- Fixed half of a lid hinge on a benchtop centrifuge. The lid has two hinges, 241 mm apart, and opens by 85°.
- Datum: the hinge axis, in mm; "front" is toward the machine's front.
- It is clamped between the shell's rear sheet, inner face 2.6 in front of the axis, and a steel stay, 7.1 in front. Shims of 0.5 to 2.5 share that gap.
- Two M5 screws, 18.5 apart and 16 below the axis, run from the sheet into the stay. The lid is set by shifting this part on them.
- The moving half has a knuckle 18.2 wide and 9.2 across, on a 5 pin. The pin's riveted heads stand 3 out at each side of this part.
- The shell's window is 45 wide and starts 6.5 below the axis.
- A 70 N push on the open lid pulls its strut with 910 N. The strut sits 36.5 outside one hinge, which then bears 910 × 277.5 / 241 = 1,050 N.
- Ethanol wipes.
- 6,000 a year.

The pin's axis lies behind the sheet and the clamped plate lies in front of it. Bent sheet would need two rolled eyes for that, in line with each other. An investment casting in 304 stainless joins solid knuckles to the plate, and only the holes are drilled.

- The plate is 3 mm thick, which leaves 1.5 mm of the gap for three shims as a start.
- It is 38 mm wide and passes the shell's window with 3.5 mm at each side. A 19 mm gap in the middle takes the other knuckle with 0.4 mm at each side.
- The weakest section is where two 9.5 mm cheeks join the plate. With the whole load taken as vertical, bending gives 1,050 × 4.1 / (19 × 3² / 6) = 151 MPa and direct load 1,050 / 57 = 18 MPa. That stays under the roughly 205 MPa at which 304 yields.
- The screw holes are 6.6 mm for M5, so the lid can be set by 0.8 mm up and down. Sideways it can be set by only 0.5 mm, as the pin's heads then come to the window's edge.

The part in CadQuery (millimetres):

```python
"""Frame leaf."""

import cadquery as cq

SIDES = (-1, 1)
CLEAR = {3: 3.4, 4: 4.5, 5: 5.5, 6: 6.6}
HINGE_Z = 250.5
HINGE_W = 38
KNUCKLE_W = 19
KNUCKLE_R, KNUCKLE_BORE, HINGE_OUT, LEAF_PITCH, LEAF_SCREW_Z = 4.6, 5.1, 2.6, 18.5, 234.5
FRAME_LEAF_T = 3


def frame_leaf_blank():
    front, r = HINGE_OUT + FRAME_LEAF_T, KNUCKLE_R
    bottom = LEAF_SCREW_Z - HINGE_Z - 9
    return (
        cq.Workplane("YZ")
        .moveTo(0, r)
        .lineTo(front, r)
        .lineTo(front, bottom)
        .lineTo(HINGE_OUT, bottom)
        .lineTo(HINGE_OUT, -r - 1)
        .tangentArcPoint((HINGE_OUT - 1, -r), relative=False)
        .lineTo(0, -r)
        .threePointArc((-r, 0), (0, r))
        .close()
        .extrude(HINGE_W / 2, both=True)
        .cut(cq.Workplane("XY").box(KNUCKLE_W, 12, 12))
    )


result = (
    frame_leaf_blank()
    .faces(">X")
    .workplane(origin=(0, 0, 0))
    .hole(KNUCKLE_BORE)
    .faces(">Y")
    .workplane(origin=(0, 0, LEAF_SCREW_Z - HINGE_Z))
    .pushPoints([(s * LEAF_PITCH / 2, 0) for s in SIDES])
    .hole(CLEAR[6])
)
```
